- The motor of a servo drives this wheel first, five times slower than itself. It starts, stops and reverses all the time, so inertia counts.
- Datum: the wheel's axis and lower face, z up.
- Motor pinion: brass, 10 teeth, module 0.3, 20°, shift +0.45, tip 3.8 mm, 9 mm away, z −0.8 to 1.4. Tooth force 9 N at stall, at up to 20,400 rpm.
- Next pinion, fixed in the middle: bronze; 12 stub teeth of module 0.3, 20°, shift +0.4, turned down to 3.7 mm, root 3.09 mm, shoulder at z 1.1. It takes 0.067 N m.
- Room: a floor at z −0.4, another wheel at z 1.25, and a 6.5 mm hub 11.1 mm away.
- The axes stand in a plastic moulding, whose distances scatter. Greased.
- Quantity: 100,000 a year.

With 9 N on the teeth, strength is easy and weight matters more. 7075 aluminium has a third of brass's density, so the motor has less to speed up. Hard anodising gives the fast-running teeth a wearing skin; the notches in the middle are masked to keep their fit.

Five times ten teeth makes 50. A shift of −0.45 cancels the pinion's +0.45, so the centres stay at 0.3 × 60/2 = 9 mm. The tip circle of 15.3 mm clears the neighbouring hub by 0.2 mm.

The wheel is 1.1 mm thick, which leaves 0.15 mm under the wheel above. The motor pinion is longer, so the full face always meshes.

Each tooth is thinned by 0.045 mm against the scatter of the centres. At this end of the train such play hardly shows at the output.

The bore is reamed to 3.2 mm and broached with twelve notches, 0.01 mm tight on the stub teeth, so the torque does not rely on friction.

The model, in FreeCAD:

```python
"""Wheel 1."""

import math
import FreeCAD as App
import Part
from FreeCAD import Vector

MESH_1 = (0.3, 20, (10, 0.45, 3.8), (50, -0.45, 15.3))
MESH_2 = (0.3, 20, (12, 0.4, 4.4), (51, -0.4, 15.65))
BACKLASH = 0.015  # each tooth of the pinions and the output gear is thinner by this
WHEEL_BACKLASH = 0.045  # and each tooth of wheels 1 to 3, which takes up the scatter of the moulded centres
PRESS = 0.01


def pinion(mesh):
    """Module, teeth, shift, pressure angle and tip diameter of a mesh's small gear."""
    module, angle, (teeth, shift, tip), _ = mesh
    return module, teeth, shift, angle, tip


def wheel(mesh):
    module, angle, _, (teeth, shift, tip) = mesh
    return module, teeth, shift, angle, tip


def tip_d(gear):
    return gear[4]


def root_d(gear):
    module, teeth, shift = gear[:3]
    return module * (teeth + 2 * shift - 2.5)


WHEEL_1_B = 1.1
STUB_1 = 3.7
PILOT_1 = 3.2
BREAK = 0.1  # chamfer on the small turned pieces


def gear_outline(gear, thinner=BACKLASH):
    """Involute teeth, one of them centred on +x."""
    module, teeth, shift, angle, _ = gear
    alpha = math.radians(angle)
    pitch, tip, root = module * teeth / 2, tip_d(gear) / 2, root_d(gear) / 2
    base = pitch * math.cos(alpha)
    thickness = module * (math.pi / 2 + 2 * shift * math.tan(alpha)) - thinner

    def half(r):
        a = math.acos(min(base / r, 1))
        return thickness / (2 * pitch) + math.tan(alpha) - alpha - math.tan(a) + a

    def at(r, turn):
        return Vector(r * math.cos(turn), r * math.sin(turn), 0)

    start, step, edges = max(base, root), 2 * math.pi / teeth, []
    radii = [start + (tip - start) * f for f in (0, 0.1, 0.3, 0.6, 1)]
    for a in (k * step for k in range(teeth)):
        for side in (-1, 1):
            flank = Part.BSplineCurve()
            flank.interpolate([at(r, a + side * half(r)) for r in radii])
            edges.append(flank.toShape())
            if start > root:
                edges.append(Part.LineSegment(at(root, a + side * half(start)), at(start, a + side * half(start))).toShape())
        edges.append(Part.Arc(at(tip, a - half(tip)), at(tip, a), at(tip, a + half(tip))).toShape())
        edges.append(Part.Arc(at(root, a + half(start)), at(root, a + step / 2), at(root, a + step - half(start))).toShape())
    return Part.Face(Part.Wire(Part.sortEdges(edges)[0]))


def stub_outline(mesh, stub):
    """The broached notches of a wheel: its pinion's stub teeth, less the press."""
    return gear_outline((*pinion(mesh)[:4], stub - PRESS), BACKLASH + PRESS)


mesh = MESH_1
face = WHEEL_1_B
pilot = PILOT_1
notches = stub_outline(MESH_2, STUB_1)

part = gear_outline(wheel(mesh), WHEEL_BACKLASH).extrude(Vector(0, 0, face))
part = part.cut(Part.makeCylinder(pilot / 2, face + 2, Vector(0, 0, -1)))
part = part.cut(Part.makeCone(pilot / 2, pilot / 2 + BREAK, BREAK, Vector(0, 0, face - BREAK)))
part = part.cut(notches.extrude(Vector(0, 0, face)))

result = part
Part.show(result)
```
